This part closes the back of a joint drive in an indoor show robot and carries off its electronics' heat; ten per robot, 1,000 a year. Depths run back from the flat end of the drive's housing (Ø57, bore Ø50), angles from +x to +y: the housing has four M2 threads on a 53.2 mm circle from 45°, and two Ø2 dowels standing out 5.5 mm on a 53.5 mm circle at 15° and 165°. The motor's stator stands out of the bore, Ø50 to depth 2.5, with its winding to 6.5 and three pins that enter the board's live sockets. Inside lies a Ø48 circuit board, back face at depth 9.1, with M2 holes at radius 16.5 (30°, 150°) and 21.2 (221°, 319°); behind it stand parts up to 5 mm tall (only on the +y side of the transistors), a 27 mm row of 1 mm transistors at y = −12.6 under a 1 mm pad to be squeezed by 0.3, live sockets to depth 11.5 at radius 21.6 (250°, 270°, 290°), and a 14 × 5 mm cable socket from y = 15.5 to 22.5, facing +y, for a 13.4 × 5 mm plug.

Heat and small threads both ask for metal, so the cover is 6061-T6, turned outside, milled inside and anodised.

The board rests on a ledge at depth 9.1. Under the transistors a flat land stands at 10.8: 9.1 + 1 for the transistor + 1 for the pad − 0.3 of squeeze. Behind that land the metal is 6.2 mm thick, which spreads the heat. On the +y side of y = −10.3 the room goes down to 15, past the 5 mm parts, and leaves a 2 mm floor. On the other side the land runs on to the wall and leaves 1.7 mm behind the board, so no tall part may stand there.

The two lugs under the board's outer screws are 3.8 mm wide, to keep clear of the transistors: the row ends at x = ±13.5 and the lugs begin at ±14.1, which leaves 0.6 mm of air, or 0.5 when the board shifts by 0.1 in its 2.2 mm holes. Lugs 4.8 mm wide would begin at ±13.6, and that shift could bring live parts against the metal. The narrower ones keep 0.9 mm of metal round each thread.

Round the live sockets the pockets end 1.5 mm behind the sockets' tips. The board's four M2 threads are blind, and no hole leads in from the back, so dust stays out there. A 14 × 5.6 mm window in the side lets the cable's plug in.

The four M2 screws sit in scallops at the rim, 5 mm deep, so their 2 mm heads stay below the back face.

The model, in build123d:

```python
"""Small cover. z = 0 is the drive's front face and z points forward; the housing's flat end lies at z = -40, so a depth is -40 - z."""

from types import SimpleNamespace
from build123d import *

CLEAR = {2: 2.2, 2.5: 2.9, 3: 3.4, 4: 4.5, 5: 5.5}
PITCH = {2: 0.4, 2.5: 0.45, 3: 0.5, 4: 0.7, 5: 0.8}
LEAD_IN = 0.4
SLIP = 0.03


def drive_size(name, od, stack, winding, gap, rim, rotor_bore, pilot, out_pcd, boss, torque, peak, rpm, gears_bear, grams):
    return SimpleNamespace(**locals(), case=name, longer=0, stator=od - 7, race=pilot + 11, mount_pcd=od - 8, cover_pcd=od - 3.8, seam_pcd=od - 3.5, stack_back=WINDING_BACK + (winding - stack) / 2)


SEAM = -40
DRIVE_BACK = -57
WINDING_BACK = -46.5
BOARD_FACE, BOARD_D, BOARD_T, BOARD_SCREW_R, BOARD_SCREWS = -47.5, 48, 1.6, 16.5, (30, 150)
COVER_FLOOR = -55
COVER_SEAT = -52
SEAM_DOWEL = (2, 10)
SEAM_DOWELS = (15, 165)
SEAM_DOWEL_IN = 4.5
SOCKET_W = 14
SOCKET_H = 5
SOCKET_FROM = 15.5
SOCKET_TO = 23.5
PHASE_R = 21.6
PHASE_PINS = (250, 270, 290)
PHASE_PAD = 3.4
PHASE_END = -51.5
FET_H = 1
BRIDGE_W = 27
LAND_EDGE = -10.3
BRIDGE_SCREW_R = 21.2
BRIDGE_SCREWS = (221, 319)
GAP_PAD, GAP_SQUEEZE = (BRIDGE_W, 4, 1), 0.3
HEAT_LAND = BOARD_FACE - BOARD_T - FET_H - GAP_PAD[2] + GAP_SQUEEZE
PLUG_Z = BOARD_FACE - BOARD_T - SOCKET_H / 2
SMALL = drive_size("Small", 57, 14, 22, 35, 1.6, 26, 30, 22, 39, 0.42, 1.2, 3800, (15, 40), (112, 49, 42, 57))
LARGE = drive_size("Large", 77, 10, 20, 51, 2.0, 40, 50, 40, 54, 0.75, 2.1, 3500, (30, 75), (192, 72, 72, 143))
CUT = Mode.SUBTRACT


def ring(pcd, count, start=0, z=0):
    return [Rot(0, 0, start + k * 360 / count) * Pos(pcd / 2, 0, z) for k in range(count)]


def around(radius, angles, z=0):
    return [Rot(0, 0, a) * Pos(radius, 0, z) for a in angles]


def front(y):
    """The plane at y, seen from the front: x right, z up; it extrudes toward -y."""
    return Plane.XZ.offset(-y)


def area(u0, u1, v0, v1, radius=0, mode=Mode.ADD):
    with Locations(((u0 + u1) / 2, (v0 + v1) / 2)):
        RectangleRounded(abs(u1 - u0), abs(v1 - v0), radius, mode=mode) if radius else Rectangle(abs(u1 - u0), abs(v1 - v0), mode=mode)


def blend(sketch, radius, *near):
    """Rounds the sketch's corners that lie nearest to the points."""
    fillet([sketch.vertices().sort_by_distance((*p, 0))[0] for p in near], radius)


def rod(d, z0, z1, mode=Mode.ADD):
    with Locations((0, 0, (z0 + z1) / 2)):
        Cylinder(d / 2, abs(z1 - z0), mode=mode)


def turned(*corners, edge=LEAD_IN, mode=Mode.ADD):
    """Revolves (diameter, z) corners about z; outside corners get a lead-in where there is room."""
    points, cut = [Vector(d / 2, z) for d, z in dict.fromkeys(corners)], []
    if sum(a.cross(b).Z for a, b in zip(points, points[1:] + points[:1])) < 0:
        points.reverse()
    for a, p, b in zip(points[-1:] + points, points, points[1:] + points[:1]):
        u, v = (a - p).normalized(), (b - p).normalized()
        sharp = edge and p.X > 0 and v.cross(u).Z > 0.99 and min((a - p).length, (b - p).length) >= 2.5 * edge
        cut += [p + u * edge, p + v * edge] if sharp else [p]
    with BuildPart() as solid:
        with BuildSketch(Plane.XZ):
            Polygon(*((p.X, p.Y) for p in cut), align=None)
        revolve(axis=Axis.Z)
    add(solid.part, mode=mode)


def hollow(*steps):
    """Cuts a round hole of (diameter, z) steps."""
    turned((0, steps[0][1]), *steps, (0, steps[-1][1]), edge=0, mode=CUT)


def tapped(d, depth):
    """A blind thread from z = 0 down, drilled three pitches deeper."""
    core = d - PITCH[d]
    hollow((d, 0), (d, -depth), (core, -depth), (core, -depth - 3 * PITCH[d]))


def reamed(d, depth):
    """A blind dowel hole from z = 0 down, drilled deeper for the reamer."""
    core = round(d - 0.2, 1)
    hollow((d, 0), (d, -depth), (core, -depth), (core, -depth - 1))


size = SMALL
floor = COVER_FLOOR

rest, room, posts, lugs = BOARD_FACE - BOARD_T, BOARD_D / 2 - 0.5, around(BOARD_SCREW_R, BOARD_SCREWS), around(BRIDGE_SCREW_R, BRIDGE_SCREWS)
with BuildPart() as part:
    turned((size.stator + 0.1, SEAM), (size.od, SEAM), (size.od, DRIVE_BACK), (0, DRIVE_BACK), (0, rest), (size.stator + 0.1, rest), edge=0.3)
    with BuildSketch(Plane.XY.offset(rest)):  # takes the transistors' heat through the gap pad; the board rests on the ledge and the two lugs round it
        Circle(room)
        with Locations(*(p * Pos(2, 0) for p in lugs)):
            SlotOverall(7.8, 3.8, mode=CUT)  # narrow, to stay 0.6 from the ends of the transistors' row
        offset(amount=-2.1)
        offset(amount=2.1)
    extrude(amount=HEAT_LAND - rest, mode=CUT)
    with BuildSketch(Plane.XY.offset(rest)) as pocket:  # room for the tall parts
        Circle(room)
        area(-room, room, -room, LAND_EDGE, mode=CUT)
        blend(pocket, 2.5, (-room, LAND_EDGE), (room, LAND_EDGE))
    extrude(amount=floor - rest, mode=CUT)
    with Locations(*posts):
        rod(5, floor, rest)
    with Locations(*around(PHASE_R, PHASE_PINS)):  # keeps the metal 0.9 from the phases' pads and 1.5 from their sockets' ends
        rod(PHASE_PAD + 1.8, PHASE_END - 1.5, rest, CUT)
    with BuildSketch(Plane.XY.offset(rest)):  # the socket's bay
        area(-SOCKET_W / 2 - 1, SOCKET_W / 2 + 1, SOCKET_FROM - 0.4, SOCKET_TO + 0.5, 2)
    extrude(amount=COVER_FLOOR - rest, mode=CUT)
    if size is LARGE:
        with BuildSketch(Plane.XY.offset(rest)):
            Circle(size.stator / 2 - 0.5)
            Circle(room + 2, mode=CUT)
        extrude(amount=COVER_FLOOR - rest, mode=CUT)
    with BuildSketch(front(size.od / 2)):  # the plug's window
        with Locations((0, PLUG_Z)):
            RectangleRounded(SOCKET_W, SOCKET_H + 0.6, 2)
    extrude(amount=size.od / 2 - SOCKET_TO + 2, mode=CUT)
    with BuildSketch(Plane.XY.offset(DRIVE_BACK)):  # scallops for the screw heads
        with PolarLocations(size.cover_pcd / 2 + 2, 4, 45):
            SlotOverall(8.4, 4.4)
    extrude(amount=COVER_SEAT - DRIVE_BACK, mode=CUT)
    with Locations(*ring(size.cover_pcd, 4, 45)):
        rod(CLEAR[2], COVER_SEAT, SEAM, CUT)
    with Locations(*around(size.seam_pcd / 2, SEAM_DOWELS, SEAM)):  # the dowels enter before the stator's pins do
        reamed(SEAM_DOWEL[0] + SLIP, SEAM_DOWEL[1] - SEAM_DOWEL_IN + 0.5)
    with Locations(*(p * Pos(0, 0, rest) for p in posts + lugs)):
        tapped(2, 4.5)

result = part.part
```
